Background: a drone's flight controller measures motion, so rotor vibration must not reach its sensors. The board and its holder float together on soft pads, and we need the holder.

Requirements, in mm from the centre of its underside:
- Board: 53 × 35 × 1.6, with holes for M2 screws at (±22.5, ±13.5); parts on its lower face need 4 of height.
- Pads: four gel blocks, 10 × 10 × 6, under those same four points, bonded to the deck below.
- The holder alone must weigh at least 20 g, so that the soft pads have a mass to work against.
- It must shield the board's edges from knocks and loose cables.
- Room: 70 × 44, because a cable opening and posts stand beside it.
- 20,000 a year.

Here weight is wanted, in a small space. A tray of about 10 cm³ weighs 27 g in aluminium; the same tray in plastic would weigh some 12 g and miss the 20 g. Die casting forms it in one shot, leaving only the four screw holes to drill and tap.

The tray is 60 × 42 × 10 mm with 2.5 mm walls and floor, thick for a casting of this size because the metal serves as ballast. Four 5 mm bosses carry the board 7 mm up, so parts below it have 4.5 mm. The board's top then lies 1.4 mm under the rim, which guards its edges. About 0.8 mm stays free all round it.

The underside is flat, so each pad bonds over all but the 2 mm screw hole above it. Walls have 1.5° of draft outside and 3° inside. Tumbling takes off the burrs, and the case stays bare.

The part in CadQuery (millimetres):

```python
"""Inertial case."""

import cadquery as cq

DIE_DRAFT = 1.5
CASE_SIZE = (60, 42, 10)
CASE_WALL = 2.5
FLIGHT_SCREWS = [(-22.5, 13.5), (22.5, 13.5), (22.5, -13.5), (-22.5, -13.5)]
FLIGHT_Z = 7

plan = cq.Sketch().rect(*CASE_SIZE[:2]).vertices().fillet(5)
cavity_plan = (
    cq.Sketch()
    .rect(CASE_SIZE[0] - 2 * CASE_WALL, CASE_SIZE[1] - 2 * CASE_WALL)
    .vertices()
    .fillet(5 - CASE_WALL)
)

# The drafted sides are at full size at the rim and lean in towards the floor.
rim = cq.Workplane("XY", origin=(0, 0, CASE_SIZE[2])).workplane(invert=True)
body = rim.placeSketch(plan).extrude(CASE_SIZE[2], taper=DIE_DRAFT)
cavity = rim.placeSketch(cavity_plan).extrude(CASE_SIZE[2] - CASE_WALL, taper=2 * DIE_DRAFT)

bosses = (
    cq.Workplane("XY", origin=(0, 0, FLIGHT_Z))
    .workplane(invert=True)
    .pushPoints(FLIGHT_SCREWS)
    .circle(5 / 2)
    .extrude(FLIGHT_Z - CASE_WALL, taper=-2 * DIE_DRAFT)
)
inertial_case_casting = body.cut(cavity).union(bosses)

screw_holes = cq.Workplane("XY").pushPoints(FLIGHT_SCREWS).circle(2 / 2).extrude(FLIGHT_Z)

result = inertial_case_casting.cut(screw_holes)
```
